The motor half of a jaw coupling, which joins a 7.5 kW motor to a vacuum pump.

All distances are from the motor shaft's end, toward the motor:

- Shaft 38 mm k6, 80 long, with a 10 × 8 × 70 key. The hub must slide on by hand, stay in place without an end screw, and end at least 25 short of the motor's flange.
- The pump's hub faces it across a gap of 26.
- In the gap lies a rubber spider, 20 thick, with eight legs of 23° between diameters 55 and 94.
- The pump's four jaws stand at 0, 90, 180 and 270° from the key.
- 24.8 N·m rated, 57 peak, 2,890 rpm.
- 400 a year.

Eight legs of 23° leave 176° for eight jaws, so this hub has four of 22°, set at 45° to the key to fall between the pump's. They are 23 mm high and stop 3 mm short of the other hub.

At 57 N·m each jaw takes 57 / 0.0378 / 4 = 377 N, which bends its root at about 7 MPa. Cast iron is ample. The body is turned to 95 mm, the jaws are milled, and the keyway is broached.

The hub is 50 mm long, flush with the shaft's end, and leaves 30 mm to the motor flange. Its bore of 38.04 mm slides over the k6 shaft, where a tight fit would have to be driven on against the motor's bearings. An M8 set screw at mid-length presses on the key, so it holds the hub without marking the shaft.

The part in CadQuery (millimetres):

```python
"""Motor hub. z = 0 is its end toward the motor, and z runs toward the pump: the shaft's end is at z = 50."""

from math import cos, radians, sin
import cadquery as cq

STUB_D = 38
SLIP = 0.04
KEY_W = 10
HUB_KEY_DEPTH = 3.3
KEYWAY_R = 0.4
HUB_D = 95
HUB_L = 50
JAWS = 4
JAW_H = 23
JAW_ANGLE = 22
JAW_BORE = 56
SET_SCREW = 8
MOTOR_HUB_BORE = STUB_D + SLIP


def polar(r, angle):
    return r * cos(radians(angle)), r * sin(radians(angle))


def sectors(outer, inner, angle, count, start, z):
    """Evenly spaced ring sectors, for the jaws."""
    sketch = cq.Workplane("XY", origin=(0, 0, z))
    for k in range(count):
        middle = start + k * 360 / count
        low, high = middle - angle / 2, middle + angle / 2
        sketch = (
            sketch.moveTo(*polar(inner / 2, low))
            .lineTo(*polar(outer / 2, low))
            .threePointArc(polar(outer / 2, middle), polar(outer / 2, high))
            .lineTo(*polar(inner / 2, high))
            .threePointArc(polar(inner / 2, middle), polar(inner / 2, low))
            .close()
        )
    return sketch


# The bore has a lead-in at each end
hub = (
    cq.Workplane("XY")
    .circle(HUB_D / 2)
    .circle(MOTOR_HUB_BORE / 2)
    .extrude(HUB_L)
    .faces("<Z")
    .edges()
    .chamfer(1)
    .faces(">Z")
    .edges(cq.selectors.RadiusNthSelector(0))
    .chamfer(1)
)

jaws = sectors(HUB_D, JAW_BORE, JAW_ANGLE, JAWS, 180 / JAWS, HUB_L).extrude(JAW_H)

# The keyway is toward +x
keyway = (
    cq.Workplane("XY")
    .box(STUB_D / 2 + HUB_KEY_DEPTH, KEY_W, HUB_L, centered=(False, True, False))
    .edges("|Z and >X")
    .fillet(KEYWAY_R)
)

set_screw = (
    cq.Workplane("YZ", origin=(0, 0, HUB_L / 2))
    .circle(SET_SCREW / 2)
    .extrude(HUB_D)
)

result = hub.union(jaws).cut(keyway).cut(set_screw)
```
